Four of these hold a 0.6 kg laboratory heater 6 mm above the bench, so that air can enter through its floor; that makes 12,000 a year. Each plugs, without tools or glue, into a round well in the ABS floor, 8 mm wide at the mouth and narrowing by about 0.3 to 0.4 mm over the first 8 mm. A screw head lies more than 25 mm up the well. Pressing a tube shut on the heater can put 40 N on one foot, and the bench may be wet with water or ethanol.

A plug that must grip a plain tapered well calls for rubber. EPDM withstands water and ethanol, and is compression moulded in a tool that parts at the foot's shoulder.

The pad is 18 mm across and 6 mm high, the clearance asked for. Its sole has a central recess, 2.5 mm deep, and six radial grooves, 2 mm deep, open along the pull. They leave about 55 mm² on the bench, so 40 N gives roughly 0.7 MPa.

The stem is 7.8 mm thick and 8 mm long, well short of the screw. Two barbs swell to 9 mm, about 1 mm over the well, with their slopes facing inwards so that the foot goes in more easily than it comes out. A 3.1 mm bore up the stem gives the rubber somewhere to go when the barbs are squeezed.

CAD program (CadQuery, mm):

```python
"""Foot."""

import cadquery as cq

FLOOR = 6
FOOT_D, FOOT_R, LOBES, GROOVE_W, GROOVE_H = 18, 2.5, 6, 1.2, 2
STEM_D, STEM_H, BARB_D, BARB_H = 7.8, 8, 9, 3.5  # the foot's barbed stem plugs the case screw's well

foot = cq.Workplane("XY").circle(FOOT_D / 2).extrude(FLOOR).faces("<Z").edges().fillet(FOOT_R)
recess = cq.Workplane(obj=cq.Solid.makeCone(FOOT_D / 4, FOOT_D / 4 - 0.5, GROOVE_H + 0.5))
grooves = (
    cq.Workplane("XY")
    .polarArray(FOOT_D / 3, 0, 360, LOBES)
    .rect(FOOT_D / 2, GROOVE_W)
    .extrude(GROOVE_H)
)

top = FLOOR + STEM_H
stem = (
    cq.Workplane("XZ")
    .polyline(
        [
            (STEM_D / 5, FLOOR),
            (STEM_D / 2, FLOOR),
            (STEM_D / 2, top - 2 * BARB_H),
            (BARB_D / 2, top - 2 * BARB_H),
            (STEM_D / 2, top - BARB_H),
            (BARB_D / 2, top - BARB_H),
            (STEM_D / 2, top),
            (STEM_D / 5, top),
        ]
    )
    .close()
    .revolve(360, (0, 0, 0), (0, 1, 0))
)

result = foot.cut(recess).cut(grooves).union(stem)
```
